- The job: close the front end of a vehicle's equipment bay against splash from the wheels, and give both side covers an edge to seal on.
- Datum: the vehicle's centreline, heights from the floor, and the front plane of two cross tubes that back the wall at heights 96 to 121 and 291.5 to 316.5 mm.
- Square 25 mm steel tubes run forward from that plane: at ±40 mm, centred at height 108.5, and at ±105 and ±255 mm, centred at 304. The frame is MIG welded.
- The bay's floor has its underside at height 95.
- Each cover seals on a plane 316 mm from the centreline. Its gasket is 17 mm wide, centred 12.5 mm behind the datum plane, with M5 screws at heights 107 and 268.
- Three M20 cable glands, 24 mm across flats, with 26 mm nuts inside.
- The body's skin is 328 mm out, and slopes in at 45 degrees above height 299. The deck rests at 316.5.
- 100 a year.

This wall is welded to steel tubes and carries little but cable glands, so it is 1.5 mm DC01 sheet, laser cut, with one flange folded back on each side.

The flanges are 26 mm deep. Past the bend, 23 mm stays flat, enough for the 17 mm gasket. Two 6.4 mm holes in each flange take clinched M5 nuts on the gasket's line, because the inside can't be reached once the cover is on.

Six open notches let the tubes through, 25.8 mm wide, which leaves 0.4 mm on each side for welding and sealer. The flanges stop at height 294. Above them the flat wall goes on to the deck at 316.5 and tapers from 620 to 580 mm wide, which follows the skin's slope.

Three 20.5 mm gland holes sit 50 mm apart at height 245, clear of all the tubes and with room for a spanner between the nuts.

The model, in CadQuery:

```python
"""Bay wall."""

import cadquery as cq

SIDES = (-1, 1)  # right, left
CLINCH_HOLE = {3: 4.2, 5: 6.4}
DECK_Z = 320
SHELL_T = 2
SHOULDER = 20
STRIP_T = 1.5
BEARER_Y = 255
TUBE = 25
FRAME_BOTTOM, FRAME_TOP = 96, DECK_Z - SHELL_T - STRIP_T
LOW_Z, TOP_Z = FRAME_BOTTOM + TUBE / 2, FRAME_TOP - TUBE / 2
LOW_RAIL_Y = 40
TOP_RAIL_Y = 105
BAY_HALF_W = 316
WALL_T = 1.5
WALL_FLANGE = 26
WALL_FLANGE_TOP = 294
FLOOR_T = 1
BAY_FOOT = FRAME_BOTTOM - FLOOR_T
COVER_SCREW_ZS = (107, 268)
GLAND_D = 20
GLAND_Z = 245
FRONT_GLAND_YS = (-50, 0, 50)


def end_wall(gland_ys):
    """Closes one end of the bay; x = 0 is its inner face, on the front plane of the cross tubes, and x points forward, out of the bay. The rails pass through notches, and the flanges carry the covers."""
    tip, notch = WALL_T - WALL_FLANGE, TUBE + 0.8
    head = [(BAY_HALF_W - 6, WALL_FLANGE_TOP), (BAY_HALF_W - 6 - SHOULDER, FRAME_TOP)]
    wall = (
        cq.Workplane("XY", origin=(tip, 0, BAY_FOOT))
        .box(WALL_FLANGE, 2 * BAY_HALF_W, WALL_FLANGE_TOP - BAY_FOOT, centered=(False, True, False))
        .edges("|Z and >X")
        .fillet(2 * WALL_T)
        .faces("<X or |Z")
        .shell(-WALL_T)
    )
    top = cq.Workplane("YZ").polyline(head + [(-y, z) for y, z in reversed(head)]).close().extrude(WALL_T)
    notches = (
        cq.Workplane("YZ")
        .pushPoints(
            [(side * y, TOP_Z + 1) for side in SIDES for y in (TOP_RAIL_Y, BEARER_Y)]
            + [(side * LOW_RAIL_Y, LOW_Z - 1) for side in SIDES]
        )
        .rect(notch, notch + 2)
        .extrude(WALL_T)
    )
    glands = (
        cq.Workplane("YZ")
        .pushPoints([(y, GLAND_Z) for y in gland_ys])
        .circle(GLAND_D / 2 + 0.25)
        .extrude(WALL_T)
    )
    cover_holes = (
        cq.Workplane("XZ")
        .pushPoints([(-TUBE / 2, z) for z in COVER_SCREW_ZS])
        .circle(CLINCH_HOLE[5] / 2)
        .extrude(BAY_HALF_W, both=True)
    )
    return wall.union(top).cut(notches).cut(glands).cut(cover_holes)


result = end_wall(FRONT_GLAND_YS)
```
